- Earth contact and cable terminal of a 16 A industrial plug, in one current path. It carries current only in a fault.
- Datum: front face of the plug's insulating floor.
- Ahead: a sprung socket sleeve takes a pin 7 mm in diameter and 37 long.
- Floor: 3 mm thick, hole 7.2 mm, widening to 7.7 at the back. Withdrawal pulls with up to 100 N.
- Behind the floor: a seat of 8.72 mm bore and 4.5 long, which should hold the part without rattle; then a 9 mm bore.
- A rear stop, 28.1 mm behind the datum, takes a 100 N push. The core enters through its 5 mm hole.
- Core: 1 to 4 mm², clamped by two M3.5 × 6 screws, 18 and 24.5 mm behind the datum, at 0.8 N m.
- Damp sites; 200,000 a year.

Pin and terminal are one piece, so no joint can loosen between them. Free-cutting brass turns, drills and taps quickly; nickel plating protects it from damp.

The 8.8 mm barrel is 0.08 mm larger than its seat, which stops rattle. The press fit does not carry the load. Withdrawal pulls the shoulder onto the floor: its flat outside the root radius, between 8 and 8.4 mm diameter, is 5.2 mm², so 100 N gives 19 MPa. A push goes to the rear stop, 0.1 mm behind the barrel.

The core bore is 3.6 mm wide and 14.5 deep, long enough to pass both screws. Its chamfered mouth guides the strands. The wall leaves (8.8 - 3.6) / 2 = 2.6 mm of thread. At 0.8 N m a screw pulls with about 1,140 N, roughly 40 MPa in shear over that length.

A 2 mm radius on the tip leads the pin into its sleeve.

CAD program (FreeCAD, mm):

```python
"""Earth pin."""

import FreeCAD as App
import Part
from FreeCAD import Vector

EARTH_D = 7
EARTH_L = 37
FLOOR_T = 3
EARTH_TIP_R = 2
PIN_ROOT_R, PIN_EDGE = 0.5, 0.2
BARREL_D, CORE_BORE_D, CORE_BORE_Z, BARREL_END = 8.8, 3.6, -13.5, 3.5
EARTH_SCREWS = [-18, -24.5]
SCREW_D = 3.5


def outline(*corners):
    """A face through corners (r, z), or (r, z, radius) where a square one is rounded."""
    points = [Vector(c[0], 0, c[1]) for c in corners]
    edges = []
    first = last = points[0]
    for i in range(1, len(corners)):
        p = points[i]
        if len(corners[i]) == 3:
            radius = corners[i][2]
            u = (points[i - 1] - p).normalize()
            v = (points[(i + 1) % len(points)] - p).normalize()
            start, stop = p + u * radius, p + v * radius
            middle = p + (u + v) * (radius * (1 - 0.5 ** 0.5))
            edges.append(Part.LineSegment(last, start).toShape())
            edges.append(Part.Arc(start, middle, stop).toShape())
            last = stop
        else:
            edges.append(Part.LineSegment(last, p).toShape())
            last = p
    edges.append(Part.LineSegment(last, first).toShape())
    return Part.Face(Part.Wire(edges))


d = EARTH_D
length = EARTH_L
tip_r = EARTH_TIP_R
screws = EARTH_SCREWS

end, bore_r, barrel_r = screws[-1] - BARREL_END, CORE_BORE_D / 2, BARREL_D / 2
part = outline(
    (0, length), (d / 2, length, tip_r), (d / 2, -FLOOR_T, PIN_ROOT_R), (barrel_r - PIN_EDGE, -FLOOR_T),
    (barrel_r, -FLOOR_T - PIN_EDGE), (barrel_r, end + PIN_EDGE), (barrel_r - PIN_EDGE, end),
    (bore_r + 0.5, end), (bore_r, end + 0.5), (bore_r, CORE_BORE_Z), (0, CORE_BORE_Z + 0.3 * CORE_BORE_D)
).revolve(Vector(0, 0, 0), Vector(0, 0, 1), 360)
for z in screws:
    part = part.cut(Part.makeCylinder(SCREW_D / 2, BARREL_D, Vector(0, 0, z), Vector(1, 0, 0)))

result = part
Part.show(result)
```
